The control box on the back of a walking exoskeleton needs its outer half, which is also the operator's panel. Take the middle of the box's rim as origin, z outward.

- Box rim 198 × 130 mm, 3 mm corners, wall 1.6 mm. Screw posts at (±93.9, ±59.9) end 1 mm below the rim, for 2.9 × 9.5 mm tapping screws.
- Stop button in the middle: 16 mm thread, nut 22 mm over its corners. A therapist may strike it with the flat of the hand, and the panel must not give way.
- Rocker switch at x = −60, snapping into a 19.1 × 12.8 mm opening.
- Charging jack at x = 60, 8 mm thread.
- The main board's top is 21.9 mm below the rim and gives off heat. There is no fan, and use is dry.
- Ten a year.

A 1.6 mm panel of this span would bow under a blow on the stop button, so the button gets its own frame of ribs. Two webs, 3 mm thick, cross the whole lid 20 mm either side of it. They deepen from 9.4 mm at the walls to 14.4 mm in the middle, where bending is greatest, and still end about 18 mm above the board. Two shorter ribs tie them together, 26 mm apart inside, which leaves room for the nut.

Sintered PA12 makes ribs, posts and openings in one piece without a mould. The lid is 12 mm high. Spigots under its corner posts enter the box and locate it, and sunk wells hide the screw heads.

Sixteen slots of 3 × 20 mm, in two rows, let warm air out. They are spaced 10 mm apart so that the webs pass between them uncut.

CAD program (build123d, mm):

```python
"""Back lid, drawn in its place on the box: z = 0 is the outside of the box's floor, and the rim lies at z = 33 (BACK_SEAM)."""

import math
from build123d import *

DRILL_POINT = 140
WALL, BOX_R = 1.6, 3  # printed boxes
BACK_BOX = (198, 130, 45)
BACK_SEAM = 33
STOP_AT, SWITCH_AT, JACK_AT = (0, 0), (-60, 0), (60, 0)  # on the back lid
SUB = Mode.SUBTRACT
X, Y, Z = Vector(1, 0, 0), Vector(0, 1, 0), Vector(0, 0, 1)


def joined_up(corners):
    """A face from corners, each one point or the three points of an arc, with straight lines between them."""
    edges = []
    for corner, following in zip(corners, corners[1:] + corners[:1]):
        if len(corner) == 3:
            edges.append(Edge.make_three_point_arc(*corner))
        if (following[0] - corner[-1]).length > 1e-6:
            edges.append(Edge.make_line(corner[-1], following[0]))
    return Face(Wire(edges))


def poly(*points):
    """A sketch through points (u, v), or (u, v, radius) where the corner is rounded."""
    corners = []
    for before, point, after in zip(points[-1:] + points[:-1], points, points[1:] + points[:1]):
        here, radius = Vector(*point[:2]), point[2] if len(point) > 2 else 0
        if not radius:
            corners.append([here])
            continue
        back, on = (Vector(*before[:2]) - here).normalized(), (Vector(*after[:2]) - here).normalized()
        half = math.acos(back.dot(on)) / 2
        run, inward = radius / math.tan(half), (back + on).normalized()
        corners.append([here + back * run, here + inward * (radius / math.sin(half) - radius), here + on * run])
    return joined_up(corners)


def both_sides(*points):
    """A sketch that is symmetric about u = 0, from the points of its right half."""
    return poly(*points, *[(-u, *rest) for u, *rest in reversed(points) if u])


def rect(u0, u1, v0, v1, radius=0):
    return poly((u0, v0, radius), (u1, v0, radius), (u1, v1, radius), (u0, v1, radius))


def centred(width, height, radius=0):
    return rect(-width / 2, width / 2, -height / 2, height / 2, radius)


def disc(diameter, u=0, v=0):
    return Face(Wire.make_circle(diameter / 2, Plane((u, v, 0))))


def plane_at(axis, level):
    """Sketches lie in (y, z), (x, z) or (x, y)."""
    return {"X": Plane.YZ.offset(level), "Y": Plane.XZ.offset(-level), "Z": Plane.XY.offset(level)}[axis]


def pad(axis, start, end, sketch, mode=Mode.ADD):
    """Extrudes a sketch along an axis."""
    extrude(plane_at(axis, start) * sketch, amount=abs(end - start), dir={"X": X, "Y": Y, "Z": Z}[axis] * math.copysign(1, end - start), mode=mode)


def cut(axis, start, end, sketch):
    pad(axis, start, end, sketch, SUB)


def spin(*points, at=(0, 0, 0), way=Z, mode=Mode.ADD):
    """Revolves a section of points (diameter, place on the axis), or (diameter, place, chamfer)."""
    flat, corners = [Vector(p[0] / 2, p[1]) for p in points], []
    for k, point in enumerate(points):
        near = (flat[k - 1], flat[(k + 1) % len(flat)])
        corners += [[flat[k] + (n - flat[k]).normalized() * point[2]] for n in near] if len(point) > 2 else [[flat[k]]]
    plane = Plane(at, z_dir=way)
    revolve(Plane(at, x_dir=plane.x_dir, z_dir=-plane.y_dir) * joined_up(corners), Axis(at, way), mode=mode)


def hole(at, way, *steps, lead=0, point=False):
    """A stepped hole from a face: each step is (diameter, depth); lead chamfers its mouth, and point adds the drill's cone."""
    section, depth = [(0, 0), *([(steps[0][0] + 2 * lead, 0)] if lead else [])], lead
    for diameter, end in steps:
        section += [(diameter, depth), (diameter, end)]
        depth = end
    tip = steps[-1][0] / 2 / math.tan(math.radians(DRILL_POINT / 2)) if point else 0
    spin(*section, (0, depth + tip), at=at, way=way, mode=SUB)


def hood(size, seam):
    pad("Z", seam, size[2], centred(*size[:2], BOX_R))
    fillet(faces().sort_by(Axis.Z)[-1].edges(), 1.5)
    cut("Z", seam, size[2] - WALL, centred(size[0] - 2 * WALL, size[1] - 2 * WALL, BOX_R - WALL))


def boss(x, y, start, end, diameter=7):
    pad("Z", start, end, disc(diameter, x, y))


def corners(size):
    return [(sx * (size[0] / 2 - WALL - 3.5), sy * (size[1] / 2 - WALL - 3.5)) for sx in (-1, 1) for sy in (-1, 1)]


def lid_bosses(size, seam):
    """Corner bosses that enter the box and locate the lid."""
    for x, y in corners(size):
        boss(x, y, seam - 1, seam + 1, 6.6)
        boss(x, y, seam, size[2] - WALL, 8.6)
        hole((x, y, size[2]), -Z, (6, size[2] - seam - 2), (3.2, size[2]))


top = BACK_BOX[2]
with BuildPart() as part:
    hood(BACK_BOX, BACK_SEAM)
    lid_bosses(BACK_BOX, BACK_SEAM)
    for side in (-1, 1):  # ribs take a blow on the stop button
        edge = BACK_BOX[1] / 2 - WALL
        pad("X", side * 18.5, side * 21.5, both_sides((edge, top - WALL), (edge, BACK_SEAM + 1), (20, BACK_SEAM - 4)))
        pad("Z", BACK_SEAM, top - WALL, rect(-18.5, 18.5, side * 13, side * 16))
    hole((*STOP_AT, top), -Z, (16.2, WALL))
    hole((*JACK_AT, top), -Z, (8.2, WALL))
    cut("Z", top - WALL, top, Pos(*SWITCH_AT) * centred(19.1, 12.8))
    for x in range(-35, 36, 10):
        for y in (-40, 40):
            cut("Z", top - WALL, top, rect(x - 1.5, x + 1.5, y - 10, y + 10, 1.5))

result = part.part
```
